This part is the aft section of the floor inside the housing of a moored measuring craft. Datum: the middle line of the craft and the middle of the aft cross member; x forward, y to port.

It lies on three cross members, 40 mm wide, at x = 0, 354 and 570, level with each other. The next sheets begin 1 mm beyond the middles of the first and last. The side rails' inner faces are at y = ±465, and housing legs stand on the rails, flush with those faces.

On it go:
- an electronics box of 6 kg, with M6 bolts at x = 190 and 410, y = -420 and 10;
- cable clamps on M5 rivet nuts (7 mm holes) at (300, -435), (500, -435), (100, 330) and (100, 130).

A sensor pipe with a 90 mm ring slides down through it at (265, 55). Spray that enters must run out. The frame is welded, so expect its members to be a little out of place. 25 a year.

A 2 mm sheet of 5052-H32 carries a 6 kg box between members 354 mm apart, and stands up to spray unpainted. It is laser-cut, so the 27 openings need no tooling.

Between the members its long edges hang free beside the rails, so each is bent up into an 18 mm flange that stiffens it. Over the flanges it is 928 mm wide, which leaves 1 mm to each rail line. It is 568 mm long and stops 1 mm short of the middle of both end members, so it laps 19 mm onto each and leaves the rest to the next sheet.

Sixteen 4.1 mm holes take sealed rivets: six over each end member and four over the middle one. The frame is drilled through them after welding, so its distortion doesn't matter. The sensor pipe's opening is 104 mm, 7 mm clear of the ring all round. Two 8 mm holes drain the floor.

The model, in CadQuery:

```python
"""Aft tray.

Places are listed from the deck's stern edge, 300 aft of the brief's datum. The model's own x starts at the sheet's aft end,
1 forward of that datum, and its z at the sheet's underside.
"""

import cadquery as cq

SIDES = (-1, 1)  # starboard, port
SHEET = 2
CLEAR = {3: 3.4, 4: 4.5, 5: 5.5, 6: 6.6, 8: 9, 12: 13}
RIVET_HOLE = 4.1  # in the welded frames these are drilled through the sheets, after welding
RIVET_NUT = {4: (6, 9, 1, 10, 4.5), 5: (7, 10, 1, 12, 5.5), 6: (9, 13, 1.5, 14, 6.5)}  # hole, head, head's height, body, thread
DECK_W = 990
RAIL_W = 30
INNER_Y = DECK_W / 2 - RAIL_W
MEMBER_W = 40
EDGE_X = 300
BOX_MEMBER_X = 654
SEAM_X = 870
TREAD_GAP = 1
TREAD_Y = 262
RIVET_EDGE, RIVET_PITCH = 9, 172
RIVET_Y = [side * (TREAD_Y + k * RIVET_PITCH) for side in SIDES for k in (-1, 0, 1)]
TRAY_W = 2 * INNER_Y - 2
TRAY_H = 18
AFT_TRAY_X = (EDGE_X + TREAD_GAP, SEAM_X - TREAD_GAP)
DRAIN_D = 8
DRAIN_Y = 400
HOLDER_X = 565
HOLDER_Y = 55
HOLDER_OPENING = 104  # lets the sensor pipe and its 90 mm ring through
BOX_X, BOX_Y = 600, -205  # the middle of the electronics box
BOX_FEET = (220, 430)
LARGE_CLIP = dict(d=13, w=12, t=1.4, reach=14.5, hole=5.3, screw=5)
TRAY_CLIP_X = (1120, 800, 600)
TRAY_CLIP_Y = -435
HATCH_CLIP_X = 400
HATCH_CLIP_Y = (330, 130)


def corners_of(size, at=(0, 0)):
    return [(at[0] + a * size[0] / 2, at[1] + b * size[1] / 2) for a in (-1, 1) for b in (-1, 1)]


def pierce(body, holes):
    """Cuts holes (x, y, d) through the sheet that lies on z = 0."""
    for d in sorted({h[2] for h in holes}):
        points = [h[:2] for h in holes if h[2] == d]
        body = body.cut(cq.Workplane("XY").pushPoints(points).circle(d / 2).extrude(SHEET))
    return body


EDGE_RIVET = RIVET_EDGE + TREAD_GAP
OUTER_RIVET_Y = [y for y in RIVET_Y if abs(y) > TREAD_Y - 1]
AFT_TRAY_RIVETS = [(x, y) for x in (EDGE_X + EDGE_RIVET, SEAM_X - EDGE_RIVET) for y in RIVET_Y] + [(BOX_MEMBER_X, y) for y in OUTER_RIVET_Y]
BOX_BOLT_AT = corners_of(BOX_FEET, (BOX_X, BOX_Y))
TRAY_CLIP_AT, HATCH_CLIP_AT = [(x, TRAY_CLIP_Y) for x in TRAY_CLIP_X], [(HATCH_CLIP_X, y) for y in HATCH_CLIP_Y]
AFT_TRAY_HOLES = [
    *[(x, y, RIVET_HOLE) for x, y in AFT_TRAY_RIVETS],
    *[(x, y, RIVET_NUT[LARGE_CLIP["screw"]][0]) for x, y in TRAY_CLIP_AT[1:] + HATCH_CLIP_AT],
    *[(x, y, CLEAR[6]) for x, y in BOX_BOLT_AT],
    *[(EDGE_X + 2 * MEMBER_W, side * DRAIN_Y, DRAIN_D) for side in SIDES],
    (HOLDER_X, HOLDER_Y, HOLDER_OPENING),
]


def tray(ends):
    """A floor tray; x from the aft end of its flanges."""
    length = ends[1] - ends[0]
    outside = (
        cq.Workplane("XY")
        .box(length, TRAY_W, TRAY_H, centered=(False, True, False))
        .faces("<Z").edges("|X").fillet(2 * SHEET)
    )
    inside = (
        cq.Workplane("XY", origin=(0, 0, SHEET))
        .box(length, TRAY_W - 2 * SHEET, TRAY_H - SHEET, centered=(False, True, False))
        .faces("<Z").edges("|X").fillet(SHEET)
    )
    return outside.cut(inside)


def tray_holes(ends, holes):
    return [(x - ends[0], y, d) for x, y, d in holes]


result = pierce(tray(AFT_TRAY_X), tray_holes(AFT_TRAY_X, AFT_TRAY_HOLES))
```
